The front stop of a small air cylinder needs a cushion. It rides on the piston rod, against the piston's front face, which is the datum.

The rod is 5.96 mm in diameter, with a groove 5.2 mm across and 1.2 mm wide that ends at the datum. The cylinder bore is 12 mm. When the piston is fully back, the flat stop face is 13.5 mm ahead of the datum, and the free travel must be 10.5 mm. The moving mass brings 0.31 J at most, and the parts behind the stop are sized for 1.1 kN.

The cushion must stay on the rod through every stroke. Air has to get in behind it when the piston starts back. It lives in grease at −10 to 60 °C. Make 20,000 a year.

The travel fixes the thickness: 13.5 − 10.5 = 3 mm. I mould the ring in 90 Shore A urethane, which is springy, tough and at home in grease.

At 10.5 mm outside and 6.2 mm inside, it has 56 mm² of area. With a modulus of 40 MPa, 0.31 J squeezes it by about 0.9 mm, or 30%. The urethane has to go somewhere: at that squeeze it swells to about 11.8 mm on average, so its middle may rub the 12 mm bore. The linear force is 0.7 kN. Stiffening will raise it, so the 1.1 kN limit needs a test.

A lip 1 mm thick with a 5.2 mm bore holds the ring in the rod's groove. It stretches by 15% as it slides along the rod, then snaps in.

A groove 1 mm wide and 0.4 mm deep crosses the front face, so air reaches the middle of a seated bumper.

CAD program (FreeCAD, mm):

```python
"""Front bumper. Its front face is at z = 0 and +z points ahead, so the datum, the piston's front face, is at z = -3."""

import FreeCAD as App
import Part
from FreeCAD import Vector

BORE = 12
FRONT_BUMPER_D, FRONT_BUMPER_T, FRONT_BUMPER_BORE = 10.5, 3, 6.2
BUMPER_LIP_D, BUMPER_LIP_T = 5.2, 1
AIR_GROOVE_W, AIR_GROOVE_DEPTH = 1, 0.4  # lets the air in behind a seated bumper

bumper = Part.makeCylinder(FRONT_BUMPER_D / 2, FRONT_BUMPER_T, Vector(0, 0, -FRONT_BUMPER_T))
bumper = bumper.cut(Part.makeCylinder(BUMPER_LIP_D / 2, FRONT_BUMPER_T + 2, Vector(0, 0, -FRONT_BUMPER_T - 1)))
bumper = bumper.cut(Part.makeCylinder(FRONT_BUMPER_BORE / 2, FRONT_BUMPER_T, Vector(0, 0, BUMPER_LIP_T - FRONT_BUMPER_T)))
bumper = bumper.cut(
    Part.makeBox(AIR_GROOVE_W, BORE, AIR_GROOVE_DEPTH + 1, Vector(-AIR_GROOVE_W / 2, -BORE / 2, -AIR_GROOVE_DEPTH))
)

result = bumper.removeSplitter()
Part.show(result)
```
